Oily fingers and coolant reach this front overlay, which covers the displays and keys of a grease pump and lies in a recess of 92.6 x 68.6 mm, 0.28 mm deep. Measured from its middle, two 30 x 16 mm displays sit at (±18.5, 7.5), lamps at (-11, 19.5) and (18.5, 19.5), and a clear 74 x 30 mm pane is stuck behind it at (0, 11). Four switch buttons, 3.5 mm across, at x = ±9.3 and ±27.9, y = -15, stand 0.28 mm above the recess floor and need 1.6 N and 0.25 mm of travel, with 16 x 14 mm of free room around each; 8,000 overlays a year.

The film has to flex over the keys and close the panel, so I use 0.28 mm self-adhesive polyester, which fills the recess flush. It is embossed hot and then trimmed to 92 x 68 mm.

Each 31 x 24 mm window, centred at y = 11, shows one display and its lamp. The pane overlaps the windows by 3 mm all round, which gives the adhesive a closed border. A 6 mm web remains between the windows.

The keys are 12 x 10 mm and raised 0.6 mm, with 45° rims. That leaves 0.32 mm of air over each button, so the film does not hold a switch down at rest. The raised edge also lets a finger find the key. The film adds its own stiffness to the switch's 1.6 N; the total is to be tested.

CAD program (CadQuery, mm):

```python
"""Overlay."""

import cadquery as cq

FILM_T = 0.28  # self-adhesive polyester
PANEL_W = 92
PANEL_H = 68
PANEL_R = 5
WINDOW_W, WINDOW_H, WINDOW_R, WINDOWS = 31, 24, 2.5, [(-18.5, 11), (18.5, 11)]
KEY_W, KEY_H, KEY_R, KEY_RISE, KEYS = 12, 10, 2, 0.6, [(18.6 * (k - 1.5), -15) for k in range(4)]


def rounded_rect(width, height, radius):
    return cq.Sketch().rect(width, height).vertices().fillet(radius)


def film():
    panel = (
        cq.Workplane("XY")
        .placeSketch(rounded_rect(PANEL_W, PANEL_H, PANEL_R))
        .extrude(FILM_T)
    )
    windows = (  # the clear pane behind the film closes them
        cq.Workplane("XY")
        .pushPoints(WINDOWS)
        .placeSketch(rounded_rect(WINDOW_W, WINDOW_H, WINDOW_R))
        .extrude(FILM_T)
    )
    return panel.cut(windows)


def key_domes():
    return (
        cq.Workplane("XY")
        .pushPoints(KEYS)
        .placeSketch(rounded_rect(KEY_W + 2 * KEY_RISE, KEY_H + 2 * KEY_RISE, KEY_R + KEY_RISE))
        .extrude(KEY_RISE, taper=45)
    )


domes = key_domes()
result = film().union(domes.translate((0, 0, FILM_T))).cut(domes)
```
